Please design the ring that joins a plain 45 mm drawn bar, h9 or better, to the balls of a bearing. The bar has no key or shoulder and it reverses. The ring must lock to it with hand tools and hold 0.8 kN of thrust.

From the plane of the balls: nine 12.7 mm balls run on a 65 mm circle, with 0.03 play on diameter. At 8 mm on both sides a rubber lip of 56.5 bore rubs on the ring, and from 9.5 to 12 a steel disc's collar of 56.9 bore is pressed on; its ribs reach 13.1. Lips and discs slide on from the ends.

The finished bearing goes edgewise into its housing, through an opening of 41 mm radius about its centre, so every corner has to stay inside that. Radial load is 5 kN at 400 rpm, with 15 kN shocks. Yearly need: 50,000.

The ring is 100Cr6, turned from tube, drilled and tapped, then hardened only in the raceway's zone, ground and honed. The ends stay soft because one of them holds threads.

A straight land of 57 mm gives the lips 0.5 of interference and the discs 0.1. The raceway's radius is 6.55, and 3.6 mm of steel is left under it.

Two M8 × 1 set screws, 120° apart, lock the bar: with the far side of the bore they make three contacts, and they hold in both directions of rotation. They need room beyond the disc, so the front end runs out to 30.2 and the screws sit at 22.2. The back stops at 19. With 1 mm chamfers the front corner lies 40.85 from the centre, just inside the opening.

The 6 mm wall leaves 5.5 of thread. The holes are countersunk to 9 mm so that the lip slides over them uncut.

The part in FreeCAD (millimetres):

```python
"""Inner ring."""

from math import cos, radians, sin
import FreeCAD as App
import Part
from FreeCAD import Vector

bore_d, land_d = 45, 57
inner_front, inner_back = 30.2, 19
bore_chamfer, land_chamfer = 1.3, 1
ball_d = 12.7
pitch_r = 32.5
race_r = 6.55
radial_play = 0.03
screw_z, screw_angles, screw_sink_d = 22.2, (128, 248), 9  # countersunk, as the front seal's lip passes over the holes
screw_d = 8
screw_l = 8
bore_r = bore_d / 2
land_r = land_d / 2
inner_race = pitch_r - ball_d / 2 - radial_play / 4 + race_r  # where the centres of the raceways' arcs lie
over = 1  # how far the screw holes' cutters stand out of the land

section = Part.Face(Part.makePolygon([
    Vector(bore_r + bore_chamfer, 0, -inner_back),
    Vector(land_r - land_chamfer, 0, -inner_back),
    Vector(land_r, 0, -inner_back + land_chamfer),
    Vector(land_r, 0, inner_front - land_chamfer),
    Vector(land_r - land_chamfer, 0, inner_front),
    Vector(bore_r + bore_chamfer, 0, inner_front),
    Vector(bore_r, 0, inner_front - bore_chamfer),
    Vector(bore_r, 0, -inner_back + bore_chamfer),
    Vector(bore_r + bore_chamfer, 0, -inner_back),
]))
ring = section.revolve(Vector(0, 0, 0), Vector(0, 0, 1), 360)
ring = ring.cut(Part.makeTorus(inner_race, race_r))

for angle in screw_angles:
    outward = Vector(cos(radians(angle)), sin(radians(angle)), 0)
    start = outward * (land_r + over) + Vector(0, 0, screw_z)
    sink_r = screw_sink_d / 2 + over  # a 90 degree countersink
    ring = ring.cut(Part.makeCylinder(screw_d / 2, screw_l + over, start, -outward))
    ring = ring.cut(Part.makeCone(sink_r, 0, sink_r, start, -outward))

result = ring
Part.show(result)
```
